A pipe crawler raises its camera on two pairs of swinging links. This part stands on the deck, carries the links' rear ends and leads the camera's wires out of the dry hull.

Datum: the lower links' axis (x = 0, forward positive), the deck's top (z = 0) and the middle plane.

- Links: 8 mm pins at (0, 30) and (-16, 52). The links' inner faces lie 33.1 mm out on each side; they are 6 mm thick, with end radii of 9 mm (lower) and 7 mm (upper). They swing from level to 55 degrees up.
- Two struts push from an 8 mm pin at (43, 14) with 650 N together, 500 N of it 12.75 mm off the middle. They and their spacers need the width between ±33 mm.
- Wires rise through a deck opening from x = -96 to -30, 48 mm wide, and leave by an M12 bulkhead connector.
- The deck is 98 mm wide and 2.5 mm thick under this part, and its underside is reachable.
- Sewage outside, dry inside. 120 a year.

The part is both a bearing block and a sealed box, so I mill it in one piece from 6061-T6 and anodise it; a joint between the two would be one more leak.

The dry room has 5 mm walls and a 2.5 mm roof for the connector. Both link axes lie outside it, the upper one above the roof and the lower one ahead of the front wall, so no pin needs a seal. An O-ring lies in the foot. Four M4 screws come up from inside the hull into solid corners within that ring, so they cannot leak either.

The cheeks are 10 mm thick and end 32 mm out, which leaves room for the 1 mm flanges of pressed-in polymer bushes.

Two low ears hold the struts' pin. The nearer one takes about 390 N; on 8 x 4.9 mm that is 10 MPa. They stop at z = 20, 1 mm under the folded lower links.

The model, in CadQuery:

```python
"""Lift post. The brief's datum lies at x = -128, z = 151 here; x points forward and z up."""

import cadquery as cq

SIDES = (-1, 1)
PITCH = {2: 0.4, 2.5: 0.45, 3: 0.5, 4: 0.7, 5: 0.8, 6: 1, 8: 1.25, 12: 1.75}
DECK_Z = 151
HULL_SKIN = 2.5
LINK_Y = 33.1
CHEEK_Y = 32
PIN_D = 8
LOWER_PIVOT, UPPER_PIVOT = (-128, 181), (-144, 203)
STRUT_FOOT = (-85, 165)
POST_X, POST_W, POST_TOP, POST_WALL, POST_ELBOW_X = (-243, -139), 39, 193, 5, -205


def block(x, y, z):
    return cq.Workplane("XY", origin=(x[0], y[0], z[0])).box(x[1] - x[0], y[1] - y[0], z[1] - z[0], centered=False)


def panel(x, y, z, radius):
    """A block with rounded upright edges."""
    return block(x, y, z).edges("|Z").fillet(radius)


def seat(body, points, y, d, depth):
    """A bore on both sides for a bearing, bush, seal or spigot, with its lead-in."""
    for s in SIDES:
        plane = cq.Plane(origin=(0, s * y, 0), xDir=(1, 0, 0), normal=(0, s, 0))
        body = (
            body.copyWorkplane(cq.Workplane(plane))
            .pushPoints([(x, -s * z) for x, z in points])
            .cskHole(d, d + 1, 90, depth)
        )
    return body


def tap(body, points, m, grip):
    """A blind thread, up from the deck, for a screw that enters by grip."""
    places = cq.Workplane("XY", origin=(0, 0, DECK_Z)).pushPoints(points)
    thread = places.circle(m / 2).extrude(round(grip + 1.5 * PITCH[m], 1))
    drill = places.circle((m - PITCH[m]) / 2).extrude(round(grip + 3 * PITCH[m] + 0.3, 1))
    return body.cut(thread).cut(drill)


def cord_groove(x, y, radius, cord):
    """An O-ring's groove along a rounded rectangle: squeezed by a quarter, filled to three quarters."""
    g = 0.7 * cord
    z = (DECK_Z, DECK_Z + 0.75 * cord)
    outer = panel((x[0] - g, x[1] + g), (y[0] - g, y[1] + g), z, radius + g)
    inner = panel((x[0] + g, x[1] - g), (y[0] + g, y[1] - g), z, radius - g)
    return outer.cut(inner)


POST_SCREWS = [(x, s * (POST_W - 9)) for x in (POST_X[0] + 9, POST_X[1] - 9) for s in SIDES]


def tongue(foot):
    """The cheek round both pivots, seen from the side, standing on the height foot."""
    (lx, lz), (ux, uz) = LOWER_PIVOT, UPPER_PIVOT
    return [(ux - 9, foot), (lx + 10, foot), (lx + 10, lz + 8), (ux + 4, uz + 8), (ux - 5, uz + 8), (ux - 9, uz + 4)]


front, ear_end, ear_top = LOWER_PIVOT[0] + 10, STRUT_FOOT[0] + 8, LOWER_PIVOT[1] - 10
a, b, w = POST_X[0] + POST_WALL, POST_X[1] - POST_WALL, POST_W - POST_WALL
room = [(a, w - 14), (a + 14, w), (b - 14, w), (b, w - 14)]

post = (
    cq.Workplane("XZ", origin=(0, POST_W, 0))
    .polyline([(POST_X[0], DECK_Z), (ear_end, DECK_Z), (ear_end, ear_top), (POST_X[1], ear_top), (POST_X[1], POST_TOP), (POST_X[0], POST_TOP)])
    .close()
    .extrude(2 * POST_W)
    .edges(cq.selectors.NearestToPointSelector((POST_X[1], 0, ear_top)))
    .fillet(3.2)
)
cheeks = cq.Workplane("XZ", origin=(0, CHEEK_Y, 0)).polyline(tongue(ear_top)).close().extrude(2 * CHEEK_Y)
post = post.union(cheeks)
post = post.cut(panel((front, 0), (-LINK_Y, LINK_Y), (DECK_Z, ear_top), 5.5))  # leaves two ears for the struts' pin
post = post.cut(block((POST_X[0], front), (10 - CHEEK_Y, CHEEK_Y - 10), (POST_TOP, 220)))
post = post.cut(panel((POST_X[1], 0), (10 - CHEEK_Y, CHEEK_Y - 10), (DECK_Z, DECK_Z + 50), 5.5))

cavity = (
    cq.Workplane("XY", origin=(0, 0, DECK_Z))
    .polyline([(x, -y) for x, y in room] + room[::-1])
    .close()
    .extrude(POST_TOP - HULL_SKIN - DECK_Z)
    .edges("|Z")
    .fillet(6.5)
)
post = post.cut(cavity)
post = post.cut(
    cord_groove(
        (POST_X[0] + POST_WALL / 2, POST_X[1] - POST_WALL / 2),
        (POST_WALL / 2 - POST_W, POST_W - POST_WALL / 2),
        6,
        1.5,
    )
)
post = tap(post, POST_SCREWS, 4, 7.5)
post = seat(post, [LOWER_PIVOT, UPPER_PIVOT], CHEEK_Y, 10, 10)
post = seat(post, [STRUT_FOOT], POST_W, PIN_D, POST_W - LINK_Y)
post = post.cut(cq.Workplane("XY", origin=(POST_ELBOW_X, 0, POST_TOP)).circle(12.2 / 2).extrude(-HULL_SKIN))

result = post
```
